Design the cover that closes the round opening above a drone arm's pivot, where four wires come up and turn along the arm. From the arm's top face downward, the opening has a seat 15.2 mm across and 1.2 deep, with a ledge inside it 13.2 across. At right angles to the arm, on both sides, the ledge is missing over 60°; there a wall 28° wide stands at radius 7.6, and its lower edge, at radius 7.66, lies 6.1 down. The wires' tops pass 2.5 down, within 2.3 of the arm's centre line, and the floor is 9.1 down. On the side away from the motor, a nick 2.2 wide and as deep as the seat reaches 0.5 beyond the seat's rim; it takes the cap's gate mark and lets a blade in at the cap's lower edge. It carries no load but must survive vibration outdoors, go on without tools or glue, and come off with a thin blade for repairs. A year's need is 200,000.

No tools and no glue mean a snap, so the cap is one ABS moulding: a disc with two legs.

The disc is 15 mm across and 1.2 thick. It lies flush in its seat with 0.1 mm all round, and its underside clears the wires by 1.3 mm. Its edge is chamfered, and a shallow dish 12.4 across marks the top.

The legs stand over the two gaps in the ledge, away from the wires. Each is 28° wide at the disc and about 1 mm thick, and ends 0.9 mm above the floor. Its barb hooks about 0.4 mm under the wall's edge. Going in, the leg bends about 0.46 mm over 5.4 mm. Its section is curved, so its inner corners lie 0.66 mm from the neutral axis: 3 × 0.66 × 0.46 / 5.4² = 3.1% strain. That is high for ABS, so the cap suits a few removals, not daily ones, and the snap must be tested. The barb's back slopes at 45°, so a blade under the disc lifts it out without breaking the legs.

The model, in CadQuery:

```python
"""Pivot cap, as it lies in the arm: the pivot's axis is z, the arm runs along x, and its top face is at z = 48."""

import math
import cadquery as cq

SHUT_OFF = 3
CAP_D, CAP_RING, CAP_T = 15, 12.4, 1.2
CAP_LEG_ARC, CAP_LEG_T, CAP_BARB, CAP_CATCH_Z = 28, 0.95, 0.5, 41.9
ARM_TOP = 48


def polar(r, degrees):
    return r * math.cos(math.radians(degrees)), r * math.sin(math.radians(degrees))


def turned(points):
    """Revolves a profile of (radius, z) about z."""
    return cq.Workplane("XZ").polyline(points).close().revolve(360, (0, 0, 0), (0, 1, 0))


r, underside, crest = CAP_D / 2, ARM_TOP - CAP_T, CAP_CATCH_Z - CAP_BARB
cap = turned([(0, underside), (r, underside), (r, ARM_TOP - 0.25), (r - 0.25, ARM_TOP),
              (CAP_RING / 2, ARM_TOP), (CAP_RING / 2 - 0.15, ARM_TOP - 0.15), (0, ARM_TOP - 0.15)])
leg = [(r - CAP_LEG_T - 0.1, underside), (r, underside), (r + 0.06, CAP_CATCH_Z), (r + 0.06 + CAP_BARB, crest), (r + 0.06 + CAP_BARB, crest - 0.3),
       (r - 0.2, crest - 1.6), (r - CAP_LEG_T + 0.05, crest - 1.6)]  # the barb's back slopes, so that the cap can be prised off
for angle in (90, 270):
    a, b = angle - CAP_LEG_ARC / 2, angle + CAP_LEG_ARC / 2
    sector = (
        cq.Workplane("XY", origin=(0, 0, underside))
        .polyline([polar(r / 2, a), polar(r + 2, a), polar(r + 2, b), polar(r / 2, b)])
        .close()
        .extrude(crest - 2 - underside, taper=SHUT_OFF)
    )
    cap = cap.union(turned(leg).intersect(sector))

result = cap
```
